Inside a robot's wrist a shaft brings up to 43 N m from a mitre gear to a reducer's input gear, at 2,700 rpm. From its lower end, the neighbours are: a 6004 bearing (20 mm bore) from 0 to 12 mm; the mitre gear, bore 22 mm, from 12 to 38 mm, held by an M6 set screw opposite its key; a 6205 bearing (25 mm bore) from 264 to 279 mm; and the input gear from there on, with a bore 22 mm wide and 27 mm deep, held by an M6 end screw. Both gears use 6 x 6 x 18 mm keys. The other mitre gear has an end washer, 28 mm across, whose face stands 16 mm from the shaft's axis at a height of 59 mm. It runs in grease; 300 a year.

Every neighbour slides on from one end or the other, so the diameters step up toward the middle: 20, 22, 26 and 30 mm, then 25 and 22 mm. The shaft is 305 mm long and turned from tempered 42CrMo4 bar, which needs no hardening afterwards.

The mitre gear bears on the step to 26 mm, which sets its mesh. That diameter runs from 38 to 92 mm, past the other gear's washer, and clears it by 3 mm; 30 mm would leave only 1 mm. Above it the shaft is 30 mm thick, which gives the upper bearing its shoulder.

Stress from the torque is highest at the keyways, where 18.5 mm remains of 22. At 43 N m the shear is 16 × 43,000 / (π × 18.5³) = 35 MPa, low for this steel.

Both bearing seats are 0.01 mm over size for a light press. The gear seats are 0.02 mm under, so that the gears slide on.

The part in FreeCAD (millimetres):

```python
"""J6 shaft, upright along z; z = 0 lies 104 above its lower end."""

import FreeCAD as App
import Part
from FreeCAD import Vector

LEAD_IN = 1
PITCH = 1.0  # M6
KEY_WIDTH, KEY_HEIGHT, KEY_LENGTH = 6, 6, 18  # DIN 6885
MOTOR_SHAFT = 22
B6205_BORE, B6205_WIDTH = 25, 15
B6004_BORE, B6004_WIDTH = 20, 12
J6_MOTOR_DROP = 45
MITRE_BACK = 47
J6_BEARING_AT = 160


def turned(profile):
    """The points (radius, height), revolved about z."""
    points = [Vector(r, 0, z) for r, z in profile]
    face = Part.Face(Part.makePolygon(points + points[:1]))
    return face.revolve(Vector(0, 0, 0), Vector(0, 0, 1), 360)


def keyway_reach(bore):
    return bore / 2 + 2.8


def key_at(shaft, middle):
    """A round-ended key on the +x side of a shaft along z."""
    x = keyway_reach(shaft) - 0.3 - KEY_HEIGHT
    r = KEY_WIDTH / 2
    low, high = middle - KEY_LENGTH / 2 + r, middle + KEY_LENGTH / 2 - r
    outline = Part.Wire([
        Part.LineSegment(Vector(x, r, low), Vector(x, r, high)).toShape(),
        Part.Arc(Vector(x, r, high), Vector(x, 0, high + r), Vector(x, -r, high)).toShape(),
        Part.LineSegment(Vector(x, -r, high), Vector(x, -r, low)).toShape(),
        Part.Arc(Vector(x, -r, low), Vector(x, 0, low - r), Vector(x, r, low)).toShape(),
    ])
    return Part.Face(outline).extrude(Vector(KEY_HEIGHT, 0, 0))


def tapped_hole(d, depth, top):
    """A blind tapped hole, down from z = top."""
    radius = d / 2
    core = radius - PITCH / 2
    drill_depth = depth + 3 * PITCH
    return turned([(0, top + 0.5), (radius, top + 0.5), (radius, top - depth), (core, top - depth),
                   (core, top - drill_depth), (0, top - drill_depth - core * 0.36)])


MITRE_FRONT = 21
LOWER_BEARING_AT = -J6_MOTOR_DROP - MITRE_BACK - B6004_WIDTH
J6_SHAFT_TOP = J6_BEARING_AT + B6205_WIDTH + 26
J6_SHAFT = [(B6004_BORE + 0.01, LOWER_BEARING_AT + B6004_WIDTH), (MOTOR_SHAFT - 0.02, -J6_MOTOR_DROP - MITRE_FRONT), (26, -12), (30, J6_BEARING_AT),
            (B6205_BORE + 0.01, J6_BEARING_AT + B6205_WIDTH), (MOTOR_SHAFT - 0.02, J6_SHAFT_TOP)]
J6_KEYS = [-J6_MOTOR_DROP - 34, J6_SHAFT_TOP - 13]

starts = [LOWER_BEARING_AT] + [end for _, end in J6_SHAFT]
steps = [(d / 2, z) for (d, end), start in zip(J6_SHAFT, starts) for z in (start, end)]
bottom_radius, top_radius = steps[0][0], steps[-1][0]
shaft = turned([
    (0, LOWER_BEARING_AT),
    (bottom_radius - LEAD_IN, LOWER_BEARING_AT),
    (bottom_radius, LOWER_BEARING_AT + LEAD_IN),
    *steps[1:-1],
    (top_radius, J6_SHAFT_TOP - LEAD_IN),
    (top_radius - LEAD_IN, J6_SHAFT_TOP),
    (0, J6_SHAFT_TOP),
])
for z in J6_KEYS:
    shaft = shaft.cut(key_at(MOTOR_SHAFT, z))
shaft = shaft.cut(tapped_hole(6, 14, J6_SHAFT_TOP))  # end screw

result = shaft
Part.show(result)
```
